Behind the curved 3 mm side panel of a delivery robot, one part must hold a display, a keypad and a code reader in line with openings in that panel. Datum is the middle of the group, on the panel's inner face. The display is centred 39 mm above; its 68 × 46 mm lens stands 12 mm out from a 78 × 68 mm plate with holes at ±30 mm both ways, and should end 1 mm below the panel's outer face. The keypad is centred 42 mm below: a 64 × 84 mm board, holes at ±27 and ±36 mm, and a rubber mat with a 47 × 66 mm rim, 3.5 mm thick. The mat's twelve 7 mm keys take up 33 × 52 mm in its middle. The 12 mm reader sits 46 mm forward, 37 mm below. Rain comes through the openings and must stop here. Quantity: 150 a year.

The lens sets the depth: 12 mm long and ending 1 mm inside a 3 mm panel, it puts the carrier's flat back 10 mm behind the panel's inner face. For the display, that would hold only in the lens's middle: the panel curves away from the flat lens, whose forward edge would stand 0.4 mm proud at mid-height and 0.7 mm near its upper corner. So the display's seat, with its gasket pocket, is a pad built up by 1.8 mm, to 11.8 mm behind the datum; there the whole lens lies at least 1 mm below the outer face, and its middle 2.8 mm. The keypad's seat stays at 10 mm. The front follows the panel's curve with 0.15 mm left for adhesive, so the bond runs round every opening and shuts out rain.

Such a one-sided curve and stepped pockets print well in PA12 powder, and 150 a year don't justify a mould. The plate is 100 × 166 mm.

Each unit seals at the back. Round the display's opening, a pocket 1.4 mm deep takes a 2 mm foam gasket, which the display's plate presses flush. The mat's rim lies in a 3 mm pocket, so the board squeezes it by 0.5 mm.

Eight 2.3 mm holes take 2.9 mm tapping screws straight into the nylon. The reader is bonded in a 12.2 mm hole.

CAD program (build123d, mm):

```python
"""Keypad carrier. Bonded inside the left cheek, the curved side panel; the band is the belt of panels round the robot.

Drawn where it sits in the robot: the origin lies on the ground, midway between the wheels; x points to the rear, y to the robot's right, z up.
The brief's datum is the origin of PANEL, whose x points to the rear, y up and z out through the panel.
"""

import functools
import math
from build123d import *

WALL = 3
FULLNESS = 4.5
BOND = 0.15  # adhesive between a skin and what is bonded to it
BAND_Z0 = 350
BAND_Z1 = 678
BAND = [(BAND_Z0, -388, 360, 233), (BAND_Z1, -300, 334, 221)]
PANEL_X, PANEL_Z = -170, 510  # middle of the display and keys on the left cheek
DISPLAY_V, DISPLAY_W, DISPLAY_H = 39, 68, 46
KEY_V = -42
READER_AT, READER_D = (-46, -37), 12
PANEL_BACK = -10  # back of the keypad carrier, from the cheek's inner face
DISPLAY_SEAT = PANEL_BACK - 1.8  # further back, so that the flat lens stays 1 below the curved cheek's outer face
DISPLAY_SCREWS = [(u, DISPLAY_V + v) for u in (-30, 30) for v in (-30, 30)]
DISPLAY_SEAL_T = 2
KEYPAD_SCREWS = [(u, v) for u in (-27, 27) for v in (-36, 36)]
CUT, KEEP = Mode.SUBTRACT, Mode.INTERSECT
Y = Vector(0, 1, 0)
Z = Vector(0, 0, 1)


def shifted(points, to):
    return [(to[0] + x, to[1] + y) for x, y in points]


def rod(d, z0, z1, at=((0, 0),), mode=Mode.ADD, on=Plane.XY):
    with Locations(*(on * Pos(x, y, (z0 + z1) / 2) for x, y in at)):
        Cylinder(d / 2, abs(z1 - z0), mode=mode)


def holes(d, z0, z1, at=((0, 0),), on=Plane.XY):
    rod(d, z0, z1, at, CUT, on)


def window(x, y, length, width, radius, on=Plane.XY):
    with BuildSketch(on) as sketch:
        with Locations((x, y)):
            RectangleRounded(length, width, radius)
    return sketch.sketch


def plan_point(row, angle, full=FULLNESS):
    """A point of a row's outline; angle 0 is the middle of the rear, 90 that of the right side."""
    z, front, rear, half, *rise = row
    c, s = math.cos(math.radians(angle)), math.sin(math.radians(angle))
    r = (abs(c) ** full + abs(s) ** full) ** (-1 / full)
    x = (front + rear) / 2 + (rear - front) / 2 * r * c
    return Vector(x, half * r * s, z + sum(rise) * x)


def outline(points):
    """A smooth closed curve through points that begin in the middle of the rear: one spline a side."""
    count = len(points) // 2
    sides = [points[:count + 1], points[count:] + points[:1]]
    return Wire([Edge.make_spline(s, [Y * (s[1].Y - s[0].Y), Y * (s[-1].Y - s[-2].Y)], parameters=list(range(count + 1)), scale=False) for s in sides])


def skin(rows, wall, closed=True, full=FULLNESS):
    """The smooth body through the rows, or the room that lies one wall inside it."""
    grid = [[plan_point(row, 9 * k, full) for k in range(40)] for row in rows]
    way, curves = math.copysign(1, rows[-1][0] - rows[0][0]), []
    for i, points in enumerate(grid):
        before, after = grid[max(i - 1, 0)], grid[min(i + 1, len(grid) - 1)]
        normals = [(points[(k + 1) % 40] - points[k - 1]).cross(after[k] - before[k]).normalized() * way for k in range(40)]
        if i == len(grid) - 1 and closed:
            normals = [Z * way] * 40
        elif i in (0, len(grid) - 1):
            normals = [Vector(n.X, n.Y) / (n.X ** 2 + n.Y ** 2) for n in normals]
        curves.append(outline([p - n * wall for p, n in zip(points, normals)]))
    return Solid.make_loft(curves)


def band_row(z):
    (z0, *low), (z1, *high) = BAND
    return (z, *(a + (b - a) * (z - z0) / (z1 - z0) for a, b in zip(low, high)))


@functools.cache
def band(wall):
    return skin([band_row(BAND_Z0 - 40), band_row(BAND_Z1 + 40)], wall, closed=False)


def band_frame(z, x=None, y=None, side=1):
    """The band's inner face at height z: on a side at x, or at an end at y. Gives the point and the outward normal."""
    row = band_row(z)
    u = (2 * x - row[1] - row[2]) / (row[2] - row[1]) if y is None else y / row[3]
    v = side * (1 - abs(u) ** FULLNESS) ** (1 / FULLNESS)
    angle = math.degrees(math.atan2(v, u) if y is None else math.atan2(u, v))
    point = plan_point(row, angle)
    normal = (plan_point(row, angle + 1) - plan_point(row, angle - 1)).cross(plan_point(band_row(z + 1), angle) - point).normalized()
    level = Vector(normal.X, normal.Y)
    return point - level * (WALL / level.length ** 2), normal


PANEL_POINT, PANEL_NORMAL = band_frame(PANEL_Z, x=PANEL_X, side=-1)
PANEL = Plane(PANEL_POINT, x_dir=Z.cross(PANEL_NORMAL), z_dir=PANEL_NORMAL)

with BuildPart() as carrier:
    extrude(window(-9, -4, 100, 166, 6, PANEL.offset(PANEL_BACK)), 15)
    extrude(window(0, DISPLAY_V, 82, 70, 3, PANEL.offset(DISPLAY_SEAT)), PANEL_BACK - DISPLAY_SEAT)  # pad under the display's plate
    add(band(WALL + BOND), mode=KEEP)
    extrude(window(0, DISPLAY_V, DISPLAY_W + 1, DISPLAY_H + 1, 3, PANEL), 20, both=True, mode=CUT)
    extrude(window(0, DISPLAY_V, DISPLAY_W + 9.6, DISPLAY_H + 9.6, 7, PANEL.offset(DISPLAY_SEAT)), 0.7 * DISPLAY_SEAL_T, mode=CUT)
    extrude(window(0, KEY_V, 40, 59, 3, PANEL), 20, both=True, mode=CUT)
    extrude(window(0, KEY_V, 47.6, 66.6, 3, PANEL.offset(PANEL_BACK)), 3, mode=CUT)
    holes(READER_D + 0.2, -20, 20, [READER_AT], PANEL)
    holes(2.3, -20, 20, DISPLAY_SCREWS + shifted(KEYPAD_SCREWS, (0, KEY_V)), PANEL)

result = carrier.part
```
